Dirty water enters our pool robot through two of these ducts; 60,000 a year. Origin: middle of the duct at the pool floor, x along it, z up, in mm.

The chassis floor, from z 15 to 18, has an opening of 104 x 22. Two bosses for 2.9 screws end at z 27, at x = ±59. On top lies a flap that closes on a flat seat at z 29.5 and covers 103 x 20.5, from y -9.6 to 10.9. It hinges at y -13.5, z 32.5, on 2 mm stainless pins; its knuckles end at x = ±44. It opens 60° and its heels then come to rest on your top face.

Each duct passes about 25 L/min with sand, leaves and twigs, and nothing should lodge in it. The water is chlorinated. The pins must stay put for the robot's life.

PP shrugs off chlorinated water and is tough enough for knurled pins to be pressed into thin lugs without cracking them. It is injection moulded, with two slides for the pin holes.

The duct is 100 x 18 mm at the top and narrows by about 0.4 mm a side toward the floor. Whatever gets in at the lip therefore meets a widening passage. The lip ends 9 mm above the floor, which brings the suction 6 mm closer than the chassis' own underside. At 25 L/min the water enters at about 0.24 m/s.

A 2.5 mm flange rests on the two bosses. Its upper face is the flap's seat and also the stop for its heels. The lugs are 4 mm thick and stand 0.4 mm outside the knuckles, with 1.98 mm holes that grip the pins.

CAD program (FreeCAD, mm):

```python
"""Inlet."""

import math
import FreeCAD as App
import Part
from FreeCAD import Vector

DRAFT = 1
CLEAR_29 = 3.3
PRESS = 0.04  # half of this is the press on the flap pin's plain shank; the pin's knurl stands 0.2 proud of the shank
INLET_L = 100
INLET_W = 18
INLET_LIP_Z, INLET_EAR_Z, INLET_TOP, INLET_SCREW_X = 9, 27, 29.5, 59
FLAP_Y = -13.5
FLAP_Z = 32.5
FLAP_X = 44
FLAP_PIN_D = 2
FLAP_PIN_SEAT = FLAP_PIN_D - PRESS / 2
FLAP_PLAY = 0.4
FLAP_LUG = 4


def tan(angle):
    return math.tan(math.radians(angle))


def outline(corners, z=0, inset=0):
    """A wire from corners (x, y) or (x, y, radius); an inset needs a radius at every corner."""
    ends, edges = [], []
    for before, corner, after in zip(corners[-1:] + corners[:-1], corners, corners[1:] + corners[:1]):
        at = Vector(corner[0], corner[1], z)
        if len(corner) == 2:
            ends.append((at, None, at))
            continue
        radius = corner[2]
        a = (Vector(before[0], before[1], z) - at).normalize()
        b = (Vector(after[0], after[1], z) - at).normalize()
        half = a.getAngle(b) / 2
        inward = (a + b).normalize()
        centre = at + inward * (radius / math.sin(half))
        leg = radius / math.tan(half)
        scale = (radius - inset) / radius
        start = centre + (at + a * leg - centre) * scale
        middle = centre - inward * (radius - inset)
        end = centre + (at + b * leg - centre) * scale
        ends.append((start, middle, end))
    for (start, middle, end), following in zip(ends, ends[1:] + ends[:1]):
        if middle is not None:
            edges.append(Part.Arc(start, middle, end).toShape())
        edges.append(Part.LineSegment(end, following[0]).toShape())
    return Part.Wire(edges)


def prism(corners, z0, z1, draft=DRAFT):
    """A drafted extrusion: the outline at z0, narrowing toward z1."""
    inset = abs(z1 - z0) * tan(draft)
    return Part.makeLoft([outline(corners, z0), outline(corners, z1, inset)], True, True)


def inlet_plan(grow):
    x, y, radius = INLET_L / 2 + grow, INLET_W / 2 + grow, 2 + grow
    return [(-x, -y, radius), (x, -y, radius), (x, y, radius), (-x, y, radius)]


plate = [(-INLET_SCREW_X - 4.5, 5, 3), (-INLET_L / 2 - 2, INLET_W / 2 + 3.5, 3), (INLET_L / 2 + 2, INLET_W / 2 + 3.5, 3), (INLET_SCREW_X + 4.5, 5, 3),
         (INLET_SCREW_X + 4.5, -5, 3), (INLET_L / 2 + 2, FLAP_Y - 5.5, 3), (-INLET_L / 2 - 2, FLAP_Y - 5.5, 3), (-INLET_SCREW_X - 4.5, -5, 3)]
inlet = prism(plate, INLET_TOP, INLET_EAR_Z)
inlet = inlet.fuse(prism(inlet_plan(2), INLET_EAR_Z, INLET_LIP_Z)).removeSplitter()
inlet = inlet.cut(prism(inlet_plan(0), INLET_TOP, INLET_LIP_Z))

# The lug's section is in (y, z), extruded along x; its two flat sides are drafted
lug = Part.Face(outline([(FLAP_Y - 3.5, INLET_TOP), (FLAP_Y + 3.5, INLET_TOP), (FLAP_Y + 3.2, FLAP_Z + 3, 3), (FLAP_Y - 3.2, FLAP_Z + 3, 3)]))
lug_top = FLAP_Z + 4
lean = (lug_top - INLET_TOP) * tan(DRAFT)
for x0 in (FLAP_X + FLAP_PLAY, -FLAP_X - FLAP_PLAY - FLAP_LUG):
    x1 = x0 + FLAP_LUG
    upright = App.Placement(Vector(x0, 0, 0), App.Rotation(Vector(1, 1, 1), 120))
    block = lug.transformed(upright.toMatrix()).extrude(Vector(FLAP_LUG, 0, 0))
    wedge = Part.Face(Part.makePolygon([
        Vector(x0, -30, INLET_TOP), Vector(x1, -30, INLET_TOP),
        Vector(x1 - lean, -30, lug_top), Vector(x0 + lean, -30, lug_top),
        Vector(x0, -30, INLET_TOP),
    ])).extrude(Vector(0, 30, 0))
    inlet = inlet.fuse(block.common(wedge))

inlet = inlet.cut(Part.makeCylinder(FLAP_PIN_SEAT / 2, 2 * INLET_L, Vector(-INLET_L, FLAP_Y, FLAP_Z), Vector(1, 0, 0)))
for x in (INLET_SCREW_X, -INLET_SCREW_X):
    inlet = inlet.cut(Part.makeCylinder(CLEAR_29 / 2, INLET_TOP - INLET_EAR_Z, Vector(x, 0, INLET_EAR_Z)))

result = inlet.removeSplitter()
Part.show(result)
```
